The cover closes the front of a pump housing in a parts washer. It lets fluid in through a filter and keeps fingers from the impeller.

The datum is the middle of the housing's front, y upward. The housing's flange reaches 96 mm to each side, 109.5 mm up and 116.5 mm down, with 34 mm corners. It has M4 threads at (-90, 40), (90, 40) and (0, -110.5). The pump's intake is at (-20, -51). At its lowest, the bath stands 19 mm below the datum.

The filter is a foam pad in a tray, whose square flange is 100 mm wide and 0.91 mm thick. It must slide out upward without tools and stop by itself when pushed down. Flow: 200 litres an hour, gritty. One for each of 8,000 washers a year.

The filter has to be held on three sides and free at the top, so I lance three tabs out of the cover itself, at the sides and foot of the filter. Nothing is added that could rust loose. Each tab is 30 mm wide and leaves a 1.6 mm gap over the sheet for the 0.91 mm flange. The bottom tab is the stop.

The filter's centre is at y -46, close to the intake. Behind it are 25 holes of 8 mm at 13 mm pitch, the highest reaching y -16, so all but the top 3 mm lie under the lowest bath. Their 1,257 mm² pass 56 cm³/s at only 44 mm/s. Sand coarser than about 0.3 mm sinks faster than that and can drop; finer grit is carried along, and the foam has to catch it.

The sheet is 0.91 mm DC01, 192 x 226 mm like the flange, with three 4.8 mm screw holes. One press station perforates and lances, and the next blanks the outline.

The model, in FreeCAD:

```python
"""Housing cover."""

from math import radians, sin, tan

import FreeCAD as App
import Part
from FreeCAD import Vector

THIN = 0.91
PLAY = 0.4
HOUSING_W = 164
HOUSING_H = 205
HOUSING_R = 20
HOUSING_FLANGE = 14
TOP_FLANGE = 7
COVER_W, COVER_H = HOUSING_W + 2 * HOUSING_FLANGE, HOUSING_H + HOUSING_FLANGE + TOP_FLANGE
COVER_R, COVER_Y = HOUSING_R + HOUSING_FLANGE, (TOP_FLANGE - HOUSING_FLANGE) / 2
COVER_SCREWS, SCREW_HOLE = [(-90, 40), (90, 40), (0, -110.5)], 4.8
FILTER_Y = -46
SIEVE_HOLE, SIEVE_PITCH, SIEVE_HOLES = 8, 13, 5
GUIDE_W, GUIDE_L, GUIDE_H, GUIDE_AT = 30, 9, 2.5, 47.5


def faces_of(points, t, radii):
    """Both faces of a sheet section, as corners (u, v, radius)."""
    ways = [Vector(c - a, d - b, 0).normalize() for (a, b), (c, d) in zip(points, points[1:])]
    near, far = [], []
    for p, a, b, r in zip(points, ways[:1] + ways, ways + ways[-1:], (0, *radii, 0)):
        across = Vector(0, 0, 1).cross(a + b) * (t / (1 + a.dot(b)))
        turn = a.cross(b).z
        near.append((*p, r + t * (turn > 0)))
        far.append((p[0] + across.x, p[1] + across.y, r + t * (turn < 0)))
    return near, far


def outline(corners, x):
    """A face across x, its u on y and its v on z, with rounded corners."""
    points = [Vector(x, u, v) for u, v, r in corners]
    bends = []
    for i, (u, v, r) in enumerate(corners):
        p = points[i]
        back = (points[i - 1] - p).normalize()
        ahead = (points[(i + 1) % len(points)] - p).normalize()
        half = back.getAngle(ahead) / 2
        middle = p + (back + ahead).normalize() * (r / sin(half) - r)
        bends.append((p + back * (r / tan(half)), middle, p + ahead * (r / tan(half)), r))
    edges = []
    for (start, middle, end, r), following in zip(bends, bends[1:] + bends[:1]):
        if r:
            edges.append(Part.Arc(start, middle, end).toShape())
        edges.append(Part.LineSegment(end, following[0]).toShape())
    return Part.Face(Part.Wire(edges))


def strip(section, length):
    """A bent section along x, its u on y and its v on z."""
    near, far = faces_of(*section)
    return outline(near + far[::-1], -length / 2).extrude(Vector(length, 0, 0))


def guide_places():
    """Three lanced tabs hold the filter cover at its sides and foot: (x, y, angle)."""
    return [(-GUIDE_AT - PLAY, FILTER_Y, -90), (0, FILTER_Y - GUIDE_AT, 0), (GUIDE_AT + PLAY, FILTER_Y, 90)]


root = -GUIDE_L / 2 + THIN / 2 * tan(radians(22.5))
tab = [(-GUIDE_L, 0), (root, 0), (root + GUIDE_H, GUIDE_H), (GUIDE_L / 2 - 1, GUIDE_H)], THIN, (0.2, 0.2)
guides = [
    App.Placement(Vector(x, y, 0), App.Rotation(Vector(0, 0, 1), angle)).toMatrix()
    for x, y, angle in guide_places()
]

cover = Part.makeBox(COVER_W, COVER_H, THIN, Vector(-COVER_W / 2, COVER_Y - COVER_H / 2, 0))
cover = cover.makeFillet(COVER_R, [e for e in cover.Edges if e.BoundBox.ZLength > THIN / 2])

holes = [Part.makeCylinder(SCREW_HOLE / 2, THIN + 2, Vector(x, y, -1)) for x, y in COVER_SCREWS]
for i in range(SIEVE_HOLES):
    for j in range(SIEVE_HOLES):
        x = (i - (SIEVE_HOLES - 1) / 2) * SIEVE_PITCH
        y = FILTER_Y + (j - (SIEVE_HOLES - 1) / 2) * SIEVE_PITCH
        holes.append(Part.makeCylinder(SIEVE_HOLE / 2, THIN + 2, Vector(x, y, -1)))
window = Part.makeBox(GUIDE_W, GUIDE_L, THIN + 2, Vector(-GUIDE_W / 2, -GUIDE_L / 2, -1))
holes += [window.transformed(guide) for guide in guides]
cover = cover.cut(holes)

guide_tab = strip(tab, GUIDE_W)
cover = cover.fuse([guide_tab.transformed(guide) for guide in guides])

result = cover
Part.show(result)
```
